Crop chemical is poured into a drone's tank through this part, which must stay tight on the tank for life. The tank is rotomoulded HDPE with a 3 mm wall and a 68 mm round hole in a level face; the cap has an M68 x 3 inner thread 18 mm deep, and a flat 2 mm rubber seal in its top, from 56 to 68.6 mm in diameter, which is to be squeezed to 1.6 mm. Pouring should be quick, the part stands in sun, rain and chemicals, and 300 are made a year.

To last, the joint should be of one material, so the neck is HDPE too, in a UV-stabilised grade to stand the sun, and is spin-welded to the tank. A flange 77 mm across and 3 mm thick gives the weld its face, and a short tapered spigot centres it in the 68 mm hole.

The tube stands 26 mm high. With the seal squeezed, the cap's rim ends 9.6 mm above the tank, and the thread runs down to 8.25 mm, so the cap closes on its seal before it runs out of thread. A wall of 3.8 mm leaves a 60 mm bore for pouring and a flat rim for the seal.

The neck is injection moulded, with the bore drafted by 0.55 degrees. The thread is cut afterwards, so the mould needs no slides, which suits 300 a year. The program draws the finished neck, whose tube is straight outside; the mould must give the tube the same draft there and at least 0.5 mm of stock all round, which is turned off before the thread is cut.

CAD program (build123d, mm):

```python
"""Filler neck."""

import math
from build123d import *

def tan(angle):
    return math.tan(math.radians(angle))


TANK_WALL = 3
NECK_D = 68
NECK_H = 26
FITTING_WALL, FLANGE_W, FLANGE_T, FITTING_DRAFT, THREAD_LEAD = 3.8, 4.5, 3, 0.55, 1


def turned(profile, plane=Plane.XZ):
    """A solid of revolution about z from (radius, height) points."""
    with BuildPart() as solid:
        with BuildSketch(plane):
            Polygon(*profile, align=None)
        revolve(axis=Axis.Z)
    return solid.part


d = NECK_D
height = NECK_H
stock = 0

r, lean = d / 2, tan(FITTING_DRAFT)
bore = r - FITTING_WALL
tube = [(r + stock + height * lean, FLANGE_T), (r + stock, height)] if stock else [(r, FLANGE_T), (r, height - THREAD_LEAD), (r - THREAD_LEAD, height)]

result = turned([(r - 0.5, -TANK_WALL), (r - 0.2, 0), (r + FLANGE_W, 0), (r + FLANGE_W - 0.05, FLANGE_T), *tube, (bore, height), (bore + (height + TANK_WALL) * lean, -TANK_WALL)])
```
